A sliding beam on a sprue picker is stopped at each end by a shock absorber. Each absorber needs a holder that the customer can move when the mould changes.

Measured from the absorber's axis:

- The absorber has an M12×1 thread 52 mm long and a lock nut 6 mm thick. It takes up to 9 J in 10 mm of stroke, then stands on its own fixed stop.
- A fixed bar runs parallel to the axis. Its underside is 16 mm above, and it is 16 mm thick and 32 mm wide. Its centre line is 16 mm to the outer side, with a slot 6.6 mm wide and 206 mm long.
- On the inner side, a moving arm passes 15 mm away.
- The holder must stay put under a million blows a year, and be moved with one hand tool from above.
- 300 are needed a year.

The absorber's 9 J over 10 mm is a mean force of 0.9 kN along the bar, and friction has to hold it. Two M6 screws through the slot, at about 9 kN each, give some 2.7 kN at a friction of 0.15. But the absorber stands 16 mm to the side of them, so the blow also twists the holder, with 14 N m. On screws 16 mm apart that is 0.9 kN across the slot at each; with 0.45 kN along it, each carries 1.0 kN of the 1.35 kN that it can hold. So the holder stays put up to 1.2 kN at the absorber, 1.3 times the mean force. That is too little: an absorber's peak is usually reckoned at 1.5 times the mean, here 1.35 kN, and can turn the holder by some 2°, until the screws meet the slot's walls. As drawn, the holder misses the need to stay put.

It must get a lip along the inner side of its top, 10 mm wide and 4 mm high, which makes the block 30 mm high. The lip is pushed against the bar's inner edge before the screws are tightened. At 1.35 kN the twist is 22 N m, and the bar's edge takes it with 1.4 kN at the lip's end, 15 mm from the middle. Each screw then holds 0.7 kN across the slot and 0.7 kN along it, together 1.0 kN of its 1.35 kN. The screws are turned from above, and the holder then slides to any place along the slot.

The holder is a plain block of 6061 aluminium, 30 × 34 × 26 mm, milled, tumbled and anodised. The absorber screws through its whole 30 mm length, and the lock nut fixes it.

The screws stand 16 mm to the side of the absorber, not above it. That leaves 7 mm of metal between the holes and room for 12 mm of engaged thread, twice the screw's diameter, which suits aluminium. The inner face is 10 mm from the axis, so the moving arm passes with 5 mm to spare.

CAD program (build123d, mm):

```python
"""Stop block, drawn in its place on the machine: the absorber's axis runs along x at y = 100, z = 480, with the bar above it and the outer side toward +y."""

import functools
import math
from dataclasses import dataclass
from build123d import *

X = Vector(1, 0, 0)
Z = Vector(0, 0, 1)
SHOULDER_Z = 480  # height of the absorber's axis
STROKE = 125
STOP_BAR_T = 16
STOP_BAR_Y = 116
STOP_BAR_Z = 496
STOP_BLOCK_L, STOP_BLOCK_Y, STOP_BLOCK_LOW, STOP_BLOCK_HOLES, WASHER_T = 30, (90, 124), 470, 16, 1.6
ABSORBER_M = 12
ABSORBER_Y = 100
ABSORBER_OUT = 6
STRIKER_X = -345
STRIKER_T = 12
STOP_BLOCK_X = (STRIKER_X - ABSORBER_OUT - STOP_BLOCK_L / 2, STRIKER_X + STRIKER_T + STROKE + ABSORBER_OUT + STOP_BLOCK_L / 2)  # set for the whole stroke
METRIC = {3: (0.5, 2.5, 3.4, 6.5, 5.5, 2.5), 4: (0.7, 3.3, 4.5, 8, 7, 3), 5: (0.8, 4.2, 5.5, 10, 8.5, 4), 6: (1, 5, 6.6, 11, 10, 5),
          8: (1.25, 6.8, 9, 15, 13, 6), 10: (1.5, 8.5, 11, 18, 16, 8), 12: (1.75, 10.2, 13.5, 20, 18, 10)}
CAP, SUNK, BUTTON, GRUB = "ISO4762", "ISO10642", "ISO7380", "ISO4026"
SUNK_HEAD = 2.24
DRILL_POINT = 140


def arm(r, angle, centre=(0, 0)):
    return centre[0] + r * math.cos(math.radians(angle)), centre[1] + r * math.sin(math.radians(angle))


def facing(spot, way):
    return Plane(origin=spot, z_dir=way).location


def spun(profile, axis=Axis.X):
    """A solid of revolution from (place along the axis, diameter) corners."""
    corners = [(a, d / 2, 0) if axis == Axis.X else (d / 2, 0, a) for a, d in profile]
    return Solid.revolve(Face(Wire.make_polygon(corners)), 360, axis)


def block(xs, ys, zs):
    return Solid.make_box(xs[1] - xs[0], ys[1] - ys[0], zs[1] - zs[0], Plane((xs[0], ys[0], zs[0])))


def sink(spots, way, profile):
    """Cuts a round hole at each spot: (depth, diameter) corners from the mouth inward."""
    with Locations(*[facing(s, way) for s in spots]):
        add(spun([(profile[0][0], 0), *profile] + [(profile[-1][0], 0)] * (profile[-1][1] > 0), Axis.Z), mode=Mode.SUBTRACT)


def drill(spots, way, d, depth):
    sink(spots, way, [(0, d), (depth, d)])


def point_of(d, angle=DRILL_POINT):
    return d / 2 / math.tan(math.radians(angle / 2))


def tap(spots, way, m, depth, pitch=None):
    """A blind tapped hole, drilled three pitches deeper."""
    core, deep = m - pitch if pitch else METRIC[m][1], depth + 3 * (pitch or METRIC[m][0])
    sink(spots, way, [(0, m), (depth, m), (depth, core), (deep, core), (deep + point_of(core), 0)])


@dataclass
class Screws:
    """A row of like screws: spots on the outer face, the way they point, the thickness that they pass, and whether the heads are let in."""
    kind: str
    m: int
    length: int
    spots: list
    way: Vector
    grip: float
    let_in: bool = False

    @property
    def deep(self):
        return (self.m + 0.5) * self.let_in

    @property
    def thread_depth(self):
        return math.ceil(self.deep + self.length - self.grip + 1.5 * METRIC[self.m][0])

    def at(self, depth):
        return [Vector(s) + self.way * depth for s in self.spots]

    def clear(self, through=None):
        hole, bore, head = METRIC[self.m][2], METRIC[self.m][3], SUNK_HEAD * self.m
        mouth = [(0, head), ((head - hole) / 2, hole)] if self.kind == SUNK else [(0, bore), (self.deep, bore), (self.deep, hole)] if self.let_in else [(0, hole)]
        sink(self.spots, self.way, mouth + [(through or self.grip, hole)])

    def thread(self, through=None):
        if through:
            drill(self.at(self.grip), self.way, self.m, through)
        else:
            tap(self.at(self.grip), self.way, self.m, self.thread_depth)

    def copies(self, frame=Pos()):
        return [frame * facing(s, -self.way) * make_screw(self.kind, self.m, self.length) for s in self.at(self.deep)]

    def bought(self):
        return {"bought": f"{self.kind} M{self.m}x{self.length}", "finish": "blackened steel"}


STOP_BLOCK_SCREWS = Screws(CAP, 6, 30, [(x + s * STOP_BLOCK_HOLES / 2, STOP_BAR_Y, STOP_BAR_Z + STOP_BAR_T + WASHER_T) for x in STOP_BLOCK_X for s in (-1, 1)], -Z, STOP_BAR_T + WASHER_T)


def hexagon(x0, x1, flats, plane=Plane.YZ):
    return Solid.extrude(plane.offset(x0) * Face(Wire.make_polygon([arm(flats / math.sqrt(3), a) for a in range(0, 360, 60)])), plane.z_dir * (x1 - x0))


@functools.cache
def make_screw(kind, m, length):
    pitch, head, key = METRIC[m][0], METRIC[m][4], METRIC[m][5]
    shank = [(-length, 0), (-length, m - 1.2 * pitch), (0.6 * pitch - length, m)]
    top, key, crown = {CAP: (m, key, [(0, m), (0, head), (0.9 * m, head), (m, head - 0.2 * m)]),
                       SUNK: (0, 0.62 * m, [(-(SUNK_HEAD - 1) * m / 2, m), (0, SUNK_HEAD * m)]),
                       BUTTON: (0.55 * m, 0.62 * m, [(0, m), (0, 1.9 * m), (0.08 * m, 1.9 * m), (0.3 * m, 1.6 * m), (0.47 * m, 1.15 * m), (0.55 * m, 0.78 * m)]),
                       GRUB: (0, m / 2, [(0, m)])}[kind]
    with BuildPart() as screw:
        add(spun([*shank, *crown, (top, 0)], Axis.Z))
        add(hexagon(top - (0.5 if kind in (CAP, GRUB) else 0.4) * m, top, key, Plane.XY), mode=Mode.SUBTRACT)
    return screw.part


x = STOP_BLOCK_X[0] - STOP_BLOCK_L / 2
with BuildPart() as stop:
    add(block((x, x + STOP_BLOCK_L), STOP_BLOCK_Y, (STOP_BLOCK_LOW, STOP_BAR_Z)))
    drill([(x, ABSORBER_Y, SHOULDER_Z)], X, ABSORBER_M, STOP_BLOCK_L)  # M12x1
    STOP_BLOCK_SCREWS.thread()

result = stop.part
```
